A robot's turret slews by driving itself round this fixed gear, which stands on the inner ring of the main bearing and runs in oil. With the ring's top face as datum, the ring has a 90 mm bore, and ten M8 screws and two 8 mm dowels come up through it on a 112 mm circle; a lip seal for a 130 mm shaft sits 6 to 18 mm above, and a 17-tooth pinion of module 2 circles at 127 mm centres, its teeth 23 to 49 mm above. A 60 mm cable sleeve turns through the middle and needs a 60 × 80 × 8 mm lip seal at 40 to 48 mm. Peak torque is 900 Nm, the gear room has a 120 mm radius, and 1,200 gears are needed a year.

Pinion and centre distance call for 110 teeth of module 2, which makes the gear 224 mm across. At peak the teeth carry 900 / 0.11 = 8.2 kN. On a 24 mm face the root stress is about 4.2 × 8,200 / (24 × 2) = 720 MPa, so the gear is 42CrMo4 with induction-hardened teeth.

A forged blank saves turning a solid disc, and its die forms the 12 mm deep hollow in the upper face, which takes weight out between hub and rim.

The hub is 130 mm across and serves as the lower seal's track, ground, with a 7 mm long cone to lead it into the lip. A 5 mm pilot centres the gear in the bearing ring. The M8 threads are 20 mm deep and stay blind, so no oil leaks along the screws. The bore is 64 mm, to clear the sleeve, and opens to 80 mm for the upper seal.

CAD program (CadQuery, mm):

```python
"""Slew wheel. The top face of the bearing ring, on which the hub stands, lies at z = 92."""

import math
import cadquery as cq

LEAD_IN = 0.5
SLIP = 0.03
LIP_LEAD = (5.5, 7)  # cone that leads a journal into its lip seal, to ISO 6194: off the diameter, length
PITCH = 1.25  # M8


def polar(radius, angle):
    return (radius * math.cos(math.radians(angle)), radius * math.sin(math.radians(angle)))


def ring(radius, count):
    return [polar(radius, 360 * k / count) for k in range(count)]


MODULE, COUNT = 2, 110
BACKLASH = 0.02  # off each tooth, in modules, which clears what hardening leaves; the flanks are lapped in pairs, and not ground
THIRD_TEETH = (116, 140)
SLEW_LIFT = 70  # the axis 1 train lies flat: its heights count from this level
SLEW_RING, SLEW_RING_W = 137, 25  # underside and width of the main bearing
SLEW_HOLES = ring(56, 12)
SLEW_DOWELS, SLEW_INNER = SLEW_HOLES[::6], SLEW_HOLES[1:6] + SLEW_HOLES[7:]
SLEW_HUB, SLEW_HUB_D = SLEW_RING + SLEW_RING_W - SLEW_LIFT, 130


def spun(points):
    """A solid of revolution about z through (radius, z)."""
    return cq.Workplane("XZ").polyline(points).close().revolve(360, (0, 0, 0), (0, 1, 0))


def half_tooth(module, count, radius, pressure):
    """Half the angle that an involute tooth spans at a radius."""
    base = module * count / 2 * math.cos(math.radians(pressure))
    involute = lambda a: math.tan(a) - a
    thickness = math.pi / 2 - BACKLASH
    return math.degrees(thickness / count + involute(math.radians(pressure)) - involute(math.acos(min(1, base / radius))))


def tooth_gap(module, count, z0, z1):
    """The first gap of a 20 degree spur gear; a tooth stands on +x. A flank is one arc."""
    pitch = module * count / 2
    root, tip = pitch - 1.25 * module, pitch + 1.05 * module
    radii = [root, (root + tip) / 2, tip]
    a = [polar(r, half_tooth(module, count, r, 20)) for r in radii]
    b = [polar(r, 360 / count - half_tooth(module, count, r, 20)) for r in radii]
    return (
        cq.Workplane("XY", origin=(0, 0, z0))
        .moveTo(*a[2])
        .threePointArc(a[1], a[0])
        .lineTo(*b[0])
        .threePointArc(b[1], b[2])
        .threePointArc(polar(tip + module / 2, 180 / count), a[2])
        .close()
        .extrude(z1 - z0)
    )


start = SLEW_HUB - 5
low, high = THIRD_TEETH
pilot_r = (90 - SLIP) / 2
hub_r = SLEW_HUB_D / 2
tip_r = MODULE * (COUNT + 2) / 2
bore_r, recess_r, recess_z = 32, 40, high - 8

outside = [
    (pilot_r - LEAD_IN, start),
    (pilot_r, start + LEAD_IN),
    (pilot_r, SLEW_HUB),
    (hub_r - LIP_LEAD[0] / 2, SLEW_HUB),
    (hub_r, SLEW_HUB + LIP_LEAD[1]),
    (hub_r, low),
    (tip_r - LEAD_IN, low),
    (tip_r, low + LEAD_IN),
    (tip_r, high - LEAD_IN),
    (tip_r - LEAD_IN, high),
]
inside = [
    (bore_r + LEAD_IN, start),
    (bore_r, start + LEAD_IN),
    (bore_r, recess_z - LEAD_IN),
    (bore_r + LEAD_IN, recess_z),
    (recess_r, recess_z),
    (recess_r, high - LEAD_IN),
    (recess_r + LEAD_IN, high),
]

# A forged hollow in the wheel's face, with drafted sides
inner, outer, depth, lean = 48, 98, 12, 0.2
web = spun([
    (inner, high),
    (inner + depth * lean, high - depth),
    (outer - depth * lean, high - depth),
    (outer, high),
]).faces("<Z").edges().fillet(4)

# base screws
point = math.tan(math.radians(20))
r, core = 4, 4 - PITCH / 2
tapped = spun([
    (0, SLEW_HUB),
    (r, SLEW_HUB),
    (r, SLEW_HUB + 20),
    (core, SLEW_HUB + 20),
    (core, SLEW_HUB + 20 + 2 * PITCH),
    (0, SLEW_HUB + 20 + 2 * PITCH + core * point),
]).val()

# dowels
reamed = spun([
    (0, SLEW_HUB),
    (r, SLEW_HUB),
    (r, SLEW_HUB + 13),
    (r - 0.1, SLEW_HUB + 13),
    (r - 0.1, SLEW_HUB + 14),
    (0, SLEW_HUB + 14 + (r - 0.1) * point),
]).val()

gap = tooth_gap(MODULE, COUNT, low, high).val()

wheel = (
    spun(outside + inside[::-1])
    .cut(web)
    .copyWorkplane(cq.Workplane("XY"))
    .pushPoints(SLEW_INNER)
    .cutEach(lambda loc: tapped.moved(loc))
    .pushPoints(SLEW_DOWELS)
    .cutEach(lambda loc: reamed.moved(loc))
    .polarArray(0, 0, 360, COUNT)
    .cutEach(lambda loc: gap.moved(loc))
)

result = wheel
```
